Behind the roller of a robot's intake runs a cross angle. Game pieces of 150 mm that heap up behind it must not catch on its upper edge. Two narrow guides are wanted there, so two a year.

Datum: the angle's rear face, and the top of its level leg.
- No. 8 bolts at 6.35 and 19.05 mm up, one above the other.
- The angle's upper edge is 25.4 mm up. The guide starts from there.
- It must reach at least 85 mm back and 90 mm up, and leave the space under the angle's edge free for 50 mm behind it.
- The guides stand 203 mm apart, so a piece of 0.7 kg may push on one alone, 7 N upward at its tip.
- It should give little under that push. Indoor use, with much handling.

The guide is a slender arm held at one end, so stiffness decides the material. Steel is three times as stiff as aluminium at the same thickness. I take a 12.7 mm wide strip of 2 mm DC01, laser-cut, folded twice, deburred and zinc plated against handling.

The foot is two holes high and lies on the angle's rear face. At its upper edge the strip turns back level for four holes, 50.8 mm, and leaves the space below free. Then it rises at 60° for seven holes, 88.9 mm. The tip ends about 97 mm back and 103 mm up. A sloping end leads a piece away, where a level one would present its tip.

Square holes run along all three legs at 12.7 mm. They cost strength: 8.1 mm of width is left. At the foot's bend 7 N × 96 mm gives 672 N mm. In 1.6 mm sheet, with a section modulus of 3.5 mm³, that is 194 MPa. Soft steel yields from about 140, so such a strip may stay bent. At 2 mm the section modulus is 5.4 mm³, and the stress about 125 MPa.

The tip's corners are rounded to 3 mm. Square ones can scratch a hand, even deburred.

CAD program (FreeCAD, mm):

```python
"""Guide strip. Bolted behind the cross angle; it runs back level, then rises. Here y runs up and z runs back."""

import math
import FreeCAD as App
import Part
from FreeCAD import Vector

P = 12.7  # hole grid
HOLE = 4.6  # square frame hole
T = 2.0  # sheet; 1.6 may stay bent under a game piece's push
BEND = 1.6  # inside radius
GUIDE_LEGS = (2, 4, 7)
GUIDE_RISE = 60
TIP_CORNER = 3  # hands meet the free tip
X = Vector(1, 0, 0)


def row(count, middle=0.0):
    return [middle + (k - (count - 1) / 2) * P for k in range(count)]


def edges_at(shape, points):
    return [e for e in shape.Edges if any(e.CenterOfMass.distanceToPoint(p) < 0.01 for p in points)]


foot, level, rising = (n * P for n in GUIDE_LEGS)
knee = Vector(0, foot + T / 2, T + level)
slope = Vector(0, math.sin(math.radians(GUIDE_RISE)), math.cos(math.radians(GUIDE_RISE)))
tip = knee + slope * rising

# side profile with sharp bends
across = X.cross(slope) * (T / 2)
miter = T / 2 * math.tan(math.radians(GUIDE_RISE / 2))
foot_inside = Vector(0, foot, T)
foot_outside = Vector(0, foot + T, 0)
knee_inside = knee + Vector(0, T / 2, -miter)
knee_outside = knee + Vector(0, -T / 2, miter)
points = [
    Vector(0, 0, 0),
    foot_outside,
    knee_inside,
    tip - across,
    tip + across,
    knee_outside,
    foot_inside,
    Vector(0, 0, T),
]
profile = Part.Face(Part.makePolygon(points + points[:1]))
profile.translate(X * (-P / 2))
guide = profile.extrude(X * P)

guide = guide.makeFillet(BEND, edges_at(guide, [foot_inside, knee_inside]))
guide = guide.makeFillet(BEND + T, edges_at(guide, [foot_outside, knee_outside]))
guide = guide.makeFillet(TIP_CORNER, edges_at(guide, [tip - X * (P / 2), tip + X * (P / 2)]))

legs = [
    App.Placement(Vector(0, 0, T / 2), App.Rotation(X, 0)),
    App.Placement(Vector(0, knee.y, T), App.Rotation(X, 90)),
    App.Placement(knee, App.Rotation(X, 90 - GUIDE_RISE)),
]
cutters = []
for leg, holes in zip(legs, GUIDE_LEGS):
    for y in row(holes, holes * P / 2):
        hole = Part.makeBox(HOLE, HOLE, 2 * T, Vector(-HOLE / 2, y - HOLE / 2, -T))
        cutters.append(hole.transformed(leg.toMatrix()))

result = guide.cut(cutters)
Part.show(result)
```
